A tension spring helps to hold up the leg of an exoskeleton, and its lower hook needs a post on an aluminium lever. The lever is 24 mm thick, but only 16 mm where the post sits, with a reamed 7.97 mm through hole square to its rear face, and the spring's line runs 30 mm behind that face. The hook is bent from 1.6 mm wire, and is 7.8 mm wide inside. The spring pulls with 42 to 82 N across the post, and swings a little as the leg spreads. It must go on by hand and not walk off in use. Forty are needed a year.

I want the hook to pass over the end and then drop into a groove, so that the spring's own pull keeps it there. The head is 7.5 mm across, just under the hook's 7.8. Behind it lies a groove 5 mm in diameter and 2 mm wide, centred 30 mm from the lever, which takes the 1.6 mm wire with room to swing. Inboard of the groove the post is 10 mm thick, so the hook can't slide toward the lever.

That 10 mm body also makes the shoulder up to which an 8 mm shank, 7 mm long, is pressed in. At the shoulder 82 N × 30 mm bends the shank to 2,460 / 50 = 49 MPa, little for 42CrMo4. All of it is round about one axis, so it is turned from bar in one chucking, and zinc-plated against rust.

CAD program (CadQuery, mm):

```python
"""Lower spring post."""

import cadquery as cq

LEAD_IN = 0.5
LEVER_X = (120, 144)
SPRING_X = 174
POST_D = 8
POST_IN = 7
POST_TIP = 4
POST_HEAD_D, POST_GROOVE_D = 7.5, 5  # the spring's hook passes over the head


def turned(points):
    """Revolves a half section of (radius, z) about the z axis."""
    return cq.Workplane("XZ").polyline(points).close().revolve(360, (0, 0), (0, 1))


reach = SPRING_X - LEVER_X[1]

r, collar, groove, head = POST_D / 2, POST_D / 2 + 1, POST_GROOVE_D / 2, POST_HEAD_D / 2
result = turned([(0, -POST_IN), (r - LEAD_IN, -POST_IN), (r, LEAD_IN - POST_IN), (r, 0), (collar, 0), (collar, reach - 1), (groove, reach - 1),
                 (groove, reach + 1), (head, reach + 1), (head, reach + POST_TIP - LEAD_IN), (head - LEAD_IN, reach + POST_TIP), (0, reach + POST_TIP)])
```
